Our rover's gripper has two fingers, and one servo moves both. You have the finger on the servo; one a year.

Its axis is the datum. The servo's horn has four M3 threads on a 14 mm circle. The second finger pivots 35 mm to the side, and yours must drive it in the opposite direction at equal speed, through 62 degrees from shut to open. The servo gives 3 N m continuously and 7.8 at its limit.

The fingers hold stones of up to 2 kg and 150 mm across, in any attitude of the hand. They should reach about 90 mm. Two glued rubber pads form the gripping face. Each is 20 mm long and 5 mm thick in front, with an open slot 8 mm wide behind it. Small round stones must not squirt out. Expect sand everywhere.

With the second pivot so close, gear teeth cut on the finger itself are the simplest link. Fourteen teeth of module 2.5 give a 17.5 mm pitch radius, half the distance. I cut only five gaps; they span more than the 62 degree swing.

With a stone between the fingers, about half the torque crosses the mesh. When only the second finger touches something, all of it does: at most 7.8 / 0.0175 = 446 N. On an 8 mm wide tooth that is 446 / (8 × 2.5 × 0.28) = 80 MPa, still easy for aluminium 6061-T6. The finger is milled from plate with a 2 mm cutter and tumbled.

The 8 mm thickness also fits the pads' slots. Toward the tip the arm is 14 mm wide and hooked: with the gripper shut, the tip's pad slopes 40 degrees inward and the heel's 5 degrees outward, both seen toward the tip. Together they form a vee that closes round a small stone and does not push it out. But when the tips meet, the vee still has room for a 27 mm ball. A smaller round stone lies loose in it and can drop out past the pads' edges, so the smallest stone must be agreed before the finger is milled. The widest stones are held at the tips by friction. Four 3.4 mm holes take the horn's screws.

CAD program (FreeCAD, mm):

```python
"""Driven finger."""

import math
import FreeCAD as App
import Part
from FreeCAD import Vector

CORNER = 3.5  # inside corners of routed plates
CLEAR = {3: 3.4, 4: 4.5, 5: 5.5, 6: 6.6}
HORN_PCD = 14
THICK_T = 8
FINGER_MODULE = 2.5
FINGER_TEETH = 14
FINGER_LENGTH = 90
FINGER_Y = FINGER_MODULE * FINGER_TEETH / 2
PAD_LENGTH = 22  # of the face laid out for a pad, which stays 1 mm short of each end
PAD_T = 5
TIP_W = 14
HOOK, HEEL_SLOPE = 40, 5  # a finger's two pads form a vee: their slopes when it is shut
X = Vector(1, 0, 0)
Z = Vector(0, 0, 1)


def ring_of(pcd, count=4, start=45):
    return [polar(pcd / 2, start + 360 * k / count) for k in range(count)]


def polar(radius, angle):
    return Vector(radius * math.cos(math.radians(angle)), radius * math.sin(math.radians(angle)), 0)


def line(a, b):
    return Part.LineSegment(a, b).toShape()


def arc_through(a, b, c):
    return Part.Arc(a, b, c).toShape()


def outline(corners):
    """A face through corners (x, y, radius), rounded."""
    points = [Vector(x, y, 0) for x, y, r in corners]
    arcs = []
    for k, (corner, p) in enumerate(zip(corners, points)):
        r = corner[2]
        a = (points[k - 1] - p).normalize()
        b = (points[(k + 1) % len(points)] - p).normalize()
        half = a.getAngle(b) / 2
        middle = (a + b).normalize()
        arcs.append((p + a * (r / math.tan(half)), p + middle * (r / math.sin(half) - r), p + b * (r / math.tan(half))))
    edges = []
    for arc, following in zip(arcs, arcs[1:] + arcs[:1]):
        if (arc[0] - arc[2]).Length > 1e-6:
            edges.append(arc_through(*arc))
        if (arc[2] - following[0]).Length > 1e-6:
            edges.append(line(arc[2], following[0]))
    return Part.Face(Part.Wire(edges))


def holes(shape, d, points):
    return shape.cut([Part.makeCylinder(d / 2, THICK_T + 2, p - Z) for p in points])


def flank(module, teeth, radius, backlash):
    """Half the angle that an involute tooth of 20 degrees covers at a radius."""
    pitch, pressure = module * teeth / 2, math.radians(20)
    local = math.acos(min(1, pitch * math.cos(pressure) / radius))
    return math.degrees((math.pi * module / 2 - backlash) / (2 * pitch) + math.tan(pressure) - pressure - math.tan(local) + local)


VEE = Vector(FINGER_LENGTH, -FINGER_Y, 0) + polar(PAD_LENGTH, 180 - HOOK)
TIP_PAD = App.Placement(VEE, App.Rotation(Z, -HOOK))
HEEL_PAD = App.Placement(VEE, App.Rotation(Z, HEEL_SLOPE)) * App.Placement(Vector(-PAD_LENGTH, 0, 0), App.Rotation())


def corner(pad, x, y, radius):
    p = pad.multVec(Vector(x, y, 0))
    return (p.x, p.y, radius)


def finger(first_gap):
    """Drawn shut, pointing along x, with its toothed sector toward -y. first_gap: the angle of the rearmost tooth gap."""
    r, step, back = FINGER_Y, 360 / FINGER_TEETH, PAD_T + TIP_W
    mitre = math.tan(math.radians(HOOK + HEEL_SLOPE) / 2)

    radii = (r * math.cos(math.radians(20)), r + 0.5, r + FINGER_MODULE + 0.05)
    a, b = [
        [polar(q, way * (step / 2 - flank(FINGER_MODULE, FINGER_TEETH, q, 0.3))) for q in radii]
        for way in (-1, 1)
    ]
    root = X * (r - 1.35 * FINGER_MODULE)
    neck = X * (root.x + b[0].y - b[0].x)
    outer = X * (r + 5)
    gap = Part.Face(Part.Wire([
        arc_through(*a),
        line(a[2], outer),
        line(outer, b[2]),
        arc_through(*b[::-1]),
        line(b[0], b[0] + neck),
        arc_through(b[0] + neck, root, a[0] + neck),
        line(a[0] + neck, a[0]),
    ])).extrude(Z * THICK_T)

    disc = Part.makeCylinder(r + FINGER_MODULE, THICK_T)
    plate = outline([
        corner(HEEL_PAD, -50, PAD_T, 0),
        corner(TIP_PAD, -PAD_T * mitre, PAD_T, 4),
        corner(TIP_PAD, PAD_LENGTH - 1, PAD_T, 2),
        corner(TIP_PAD, PAD_LENGTH - 1, back, 2),
        corner(TIP_PAD, -back * mitre, back, 16),
        (0, 14, 0),
    ]).extrude(Z * THICK_T)
    body = disc.fuse(plate).removeSplitter()

    # the upright edges where the plate leaves the disc
    inside = []
    for e in body.Edges:
        c = e.CenterOfMass
        if abs(c.z - THICK_T / 2) < 0.01 and abs(math.hypot(c.x, c.y) - r - FINGER_MODULE) < 0.01 and c.x > 0:
            inside.append(e)
    body = body.makeFillet(CORNER, inside)

    return body.cut([gap.rotated(Vector(0, 0, 0), Z, first_gap + k * step) for k in range(5)])


part = finger(-90 - 3 * 360 / FINGER_TEETH)
result = holes(part, CLEAR[3], ring_of(HORN_PCD))
Part.show(result)
```
